This part is the frame and screen of a field-wired RJ45 plug. Datum: nose tip y 0, centre x 0, plug underside z 0; mm.

- Jack: nose 11.68 wide, z 2.7 to 9.3; stop faces y 1.1; latch bridge 6.1 wide, at most 2.34 ahead of them.
- Insert from below: catches stand out 0.3 at y 8.5–10.9, z 4.0–5.9 and y 16.7–18.4, z 5.1–7.1. Top: z 8.65, but 8.3 behind y 16, with solder joints at y 19.7–27.6; two pegs at x ±1.73–2.35, y 0.95–2.75 reach z 10.0. Sides: rails 11.68 wide at y 0–6.0, up to z 3.4; wings 13.3 wide at y 18.5–25.0, up to z 5.0, their fronts sloping back above z 3.7 to y 19.7 at the top. Its board ends at y 29.5.
- Cover from below: cheeks y 25.2–31.0, up to z 7.3; catches stand out 0.2 at y 34.4–36.4, z 2.1–4.3.
- Latch: T-head 4.7 wide, 0.6 thick, front y -0.4; tail runner y 35.4–36.8, 3.0 wide at its foot, slides back 0.8.
- Shield spring: holes 1.15 at x -4, y 33.2 and 36.6.
- Latch pushes the bridge forward with 50 N.
- Conducts from braid to jack; light; 300,000 a year.

The frame must screen, conduct and hold four neighbours in fine detail. Nickel-plated zinc, hot-chamber die cast, does this in one piece, and 300,000 a year pays for the die.

The shape is a channel open downward, so one core forms the inside with 1° of draft. Two slides form the sides and windows. Side walls start at 0.7 to save mass.

The cover's notches cut deep into the sides, so over most of their length the roof is 1.0 thick with a ledge along each side. From y 28.9 back it thins to 0.65, which lets the rear walls spread for the cover's catches. Dimples 0.35 deep keep the roof off the solder joints.

The bridge has a T-slot for the latch's head, behind a 0.7 front wall. A dovetail slot, open to the rear, guides the tail. Two blocks 1.05 high limit how far the lever can be pressed.

Two 1.0 studs are cast long and riveted over the spring, so no loose fasteners are needed.

The model, in FreeCAD:

```python
"""Main shell."""

import FreeCAD as App
import Part
from FreeCAD import Vector
from math import radians, sin, tan

NOSE_W = 11.68
NOSE_H = 6.6
LATCH_W, NECK_W = 6.1, 3.25
BRIDGE_AHEAD = 2.3
TOP, WIDTH, LENGTH, WALL = 9.3, 13.3, 38.5, 0.7
DRAFT = 1
PLAY = 0.1
EDGE_R = 0.3
NOSE_X, SIDE_X, NOSE_Z = NOSE_W / 2, WIDTH / 2, TOP - NOSE_H
WALL_Y, ROOF_Y, STEP_Y, BROW_Z = 0.2, 1.1, 15.2, 7.8
RAIL_Y, RAIL_Z = 6.1, 3.5
POST_X, POST_Y = 5.3, 18.4
WING_Z, WING_KNEE, WING_LEAN = 5.0, 3.8, 1.1
NOTCH_Y0, NOTCH_Y1, NOTCH_Z, NOTCH_R, CORNER_R = 25.1, 31.1, 7.4, 0.8, 0.5
NOSE_WINDOW, MID_WINDOW, REAR_WINDOW = (8.3, 11.2, 3.9, 6.0), (16.3, 18.7, WING_Z, 7.2), (33.3, 36.7, 2.0, 4.4)  # y0, y1, z0, z1
BRIDGE_Y0, BRIDGE_Y1, BRIDGE_Z, BAR_Y = ROOF_Y - BRIDGE_AHEAD, 2.8, 10.6, 0.1
BEVEL, FACET_W = 0.2, 0.8  # on the upright front corners; wider on the bridge
STOP_YS, STOP_W, STOP_L, STOP_H = (15.5, 29.2), 3.0, 1.3, 1.05
FRONT_Y, FLANGE_T = 1.9, 0.8  # the front wall's back, and the posts' flanges
WAIST_Y, ROOF_Z, LEDGE_X = 28.9, 8.3, 5.45  # a thick roof and two ledges stiffen the shell over its notches
THIN_Z, DIMPLE_D = 8.65, 2.0  # the roof is thinner over the solder joints, and at the rear so that the walls there can spread
TEE_X, TEE_Y, TEE_Z, SILL_Y = 2.45, BRIDGE_Y0 + WALL, 10.0, 0.25  # T-slot in the bridge, and the front edge of its floor
GUIDE_X, GUIDE_Y = 1.2, 34.5  # dovetail slot for the latch's runner, open to the rear
STUDS, STUD_D, HEAD_D, HEAD_H = [(-4.0, 33.2), (-4.0, 36.6)], 1.0, 1.6, 0.4  # rivet studs
BOARD_Y1 = 29.5
FOIL_T = 0.2
FOIL_Z = ROOF_Z - FOIL_T
WIRE_PITCH = 2.3
TALL_ROWS, SHORT_ROWS = (19.7, 22.1), (26.2, 27.6)
WIRE_XS = [(n - 1.5) * WIRE_PITCH for n in range(4)]
TALL_FORKS, SHORT_FORKS = ([(x, rows[n % 2]) for n, x in enumerate(WIRE_XS)] for rows in (TALL_ROWS, SHORT_ROWS))
SPRING_T = 0.12


def slab(width, y0, y1, z0, z1):
    """A block on the centre line."""
    return Part.makeBox(width, y1 - y0, z1 - z0, Vector(-width / 2, y0, z0))


def outline(corners):
    """A face through corners (u, v), or (u, v, radius) where they are rounded."""
    points = [Vector(c[0], c[1], 0) for c in corners]
    count = len(points)
    turns = []  # where the outline enters and leaves each corner, and the arc between
    for i, corner in enumerate(corners):
        point = points[i]
        if len(corner) == 2:
            turns.append((point, point, None))
            continue
        radius = corner[2]
        back = (points[i - 1] - point).normalize()
        ahead = (points[(i + 1) % count] - point).normalize()
        half_angle = back.getAngle(ahead) / 2
        reach = radius / tan(half_angle)
        enter, leave = point + back * reach, point + ahead * reach
        middle = point + (back + ahead).normalize() * (radius / sin(half_angle) - radius)
        turns.append((enter, leave, Part.Arc(enter, middle, leave).toShape()))
    edges = []
    for i, (enter, leave, arc) in enumerate(turns):
        if arc:
            edges.append(arc)
        edges.append(Part.LineSegment(leave, turns[(i + 1) % count][0]).toShape())
    return Part.Face(Part.Wire(edges))


def flanks(corners, x1):
    """A side outline (y, z) from the centre out to x1, on both sides."""
    face = outline(corners)
    face.Placement = App.Placement(Vector(-x1, 0, 0), App.Rotation(Vector(1, 1, 1), 120))
    return face.extrude(Vector(2 * x1, 0, 0))


def lengthwise(half, y0, y1):
    """A symmetric section, given by its right half (x, z), from y0 back to y1."""
    face = outline(symmetric(half))
    face.Placement = App.Placement(Vector(0, y0, 0), App.Rotation(Vector(1, 0, 0), 90))
    return face.extrude(Vector(0, y1 - y0, 0))


def bevels(x, y, z, width=BEVEL):
    """The cutters for the two upright front corners at x and y, from z up."""
    cutters = []
    for side in (1, -1):
        start = Vector(side * (x - width), y, z)
        triangle = Part.makePolygon([start, Vector(side * x, y, z), Vector(side * x, y + BEVEL, z), start])
        cutters.append(Part.Face(triangle).extrude(Vector(0, 0, BRIDGE_Z)))
    return Part.makeCompound(cutters)


def round_top(shape, z, radius):
    """Round the lengthwise edges of the top face at height z."""
    edges = [
        e for e in shape.Edges
        if all(abs(v.Z - z) < 1e-4 for v in e.Vertexes) and abs(e.Vertexes[0].X - e.Vertexes[-1].X) < 1e-4
    ]
    return shape.makeFillet(radius, edges)


def symmetric(half):
    return half + [(-c[0], *c[1:]) for c in reversed(half)]


def lean(height):
    return height * tan(radians(DRAFT))


def nose_room(z):
    """Half the width inside the shell's nose at height z."""
    return NOSE_X - WALL - lean(z - NOSE_Z)


def rear_room(z):
    return SIDE_X - WALL - lean(z)


def make_shell_room(past=1):
    """The drafted channel inside the main shell, running past its open ends."""
    waist_y0 = STEP_Y + FLANGE_T
    nose = lengthwise([(nose_room(-past), -past), (nose_room(THIN_Z), THIN_Z, PLAY)], -past, STEP_Y)
    posts = lengthwise([(POST_X + lean(past), -past), (POST_X - lean(THIN_Z), THIN_Z, EDGE_R)], STEP_Y, waist_y0)
    waist = lengthwise([(rear_room(-past), -past), (rear_room(NOTCH_Z), NOTCH_Z), (LEDGE_X, NOTCH_Z),
                        (LEDGE_X - lean(ROOF_Z - NOTCH_Z), ROOF_Z, 2 * PLAY)], waist_y0, WAIST_Y)
    rear = lengthwise([(rear_room(-past), -past), (rear_room(THIN_Z), THIN_Z, EDGE_R)], WAIST_Y, LENGTH + past)
    return nose.multiFuse([posts, waist, rear]).removeSplitter()


riveted = True

# Nose; then post, notch and rear wall
shell = flanks([(WALL_Y, RAIL_Z, EDGE_R), (RAIL_Y, RAIL_Z), (RAIL_Y, NOSE_Z, EDGE_R), (STEP_Y, NOSE_Z), (STEP_Y, TOP), (ROOF_Y, TOP), (ROOF_Y, BROW_Z), (WALL_Y, BROW_Z)], NOSE_X)
shell = shell.fuse(
    flanks([(STEP_Y, 0, EDGE_R), (POST_Y, 0, NOTCH_R), (POST_Y, WING_KNEE), (POST_Y + WING_LEAN, WING_Z), (NOTCH_Y0, WING_Z), (NOTCH_Y0, NOTCH_Z, CORNER_R),
            (NOTCH_Y1, NOTCH_Z, NOTCH_R), (NOTCH_Y1, 0), (LENGTH, 0), (LENGTH, TOP), (STEP_Y, TOP)], SIDE_X)
).removeSplitter()
shell = round_top(shell, TOP, EDGE_R)
for corner in ((NOSE_X, WALL_Y, 0), (NOSE_X, ROOF_Y, BROW_Z), (SIDE_X, STEP_Y, 0)):
    shell = shell.cut(bevels(*corner))
shell = shell.cut(make_shell_room())
shell = shell.fuse(slab(2 * NOSE_X - WALL, ROOF_Y, FRONT_Y, BROW_Z, TOP - EDGE_R))  # front wall
for window in (NOSE_WINDOW, MID_WINDOW, REAR_WINDOW):
    shell = shell.cut(slab(WIDTH, *window))

# Latch bridge with its T-slot and notch, two stop blocks under the lever, and the slot that guides its tail
shell = shell.fuse(
    flanks([(BRIDGE_Y0, BROW_Z), (FRONT_Y, BROW_Z), (FRONT_Y, TOP), (BRIDGE_Y1, TOP), (BRIDGE_Y1, BRIDGE_Z, EDGE_R), (BRIDGE_Y0, BRIDGE_Z)], LATCH_W / 2)
).removeSplitter()
shell = round_top(shell, BRIDGE_Z, BEVEL)
shell = shell.cut(bevels(LATCH_W / 2, BRIDGE_Y0, BROW_Z, FACET_W))
shell = shell.cut(slab(2 * TEE_X, TEE_Y, BRIDGE_Y1, BROW_Z, TEE_Z))
shell = shell.cut(slab(NECK_W, BAR_Y, BRIDGE_Y1, TOP, BRIDGE_Z))
shell = shell.fuse(slab(NECK_W, SILL_Y, BRIDGE_Y1, THIN_Z, TOP))
for y in STOP_YS:
    stop = flanks([(y, TOP), (y + STOP_L, TOP), (y + STOP_L / 3, TOP + STOP_H), (y, TOP + STOP_H)], STOP_W / 2)
    shell = shell.fuse(stop.cut(bevels(STOP_W / 2, y, TOP)))
dovetail = [(GUIDE_X + TOP - PLAY - THIN_Z, THIN_Z), (GUIDE_X, TOP - PLAY), (GUIDE_X, TOP)]
shell = shell.cut(lengthwise(dovetail, GUIDE_Y, LENGTH))
# The slot's round front end
profile = [Vector(x, GUIDE_Y, z) for x, z in [(0, TOP), (0, THIN_Z), *dovetail, (0, TOP)]]
shell = shell.cut(Part.Face(Part.makePolygon(profile)).revolve(Vector(0, GUIDE_Y, 0), Vector(0, 0, -1), 180))

# Dimples over the forks' solder joints, and a rib behind the board
for x, y in TALL_FORKS + SHORT_FORKS:
    shell = shell.cut(Part.makeCone(DIMPLE_D / 2, DIMPLE_D / 2 - EDGE_R, THIN_Z - ROOF_Z, Vector(x, y, ROOF_Z)))
shell = shell.fuse(slab(STOP_W, BOARD_Y1 + PLAY, BOARD_Y1 + PLAY + WALL, FOIL_Z - EDGE_R, THIN_Z))

# Studs for the shield spring: cast straight, then riveted
stud_l = SPRING_T if riveted else SPRING_T + HEAD_H * (HEAD_D / STUD_D) ** 2
for x, y in STUDS:
    shell = shell.fuse(Part.makeCylinder(STUD_D / 2, stud_l, Vector(x, y, THIN_Z - stud_l)))
    if riveted:
        shell = shell.fuse(Part.makeCylinder(HEAD_D / 2, HEAD_H, Vector(x, y, THIN_Z - SPRING_T - HEAD_H)))

result = shell.removeSplitter()
Part.show(result)
```
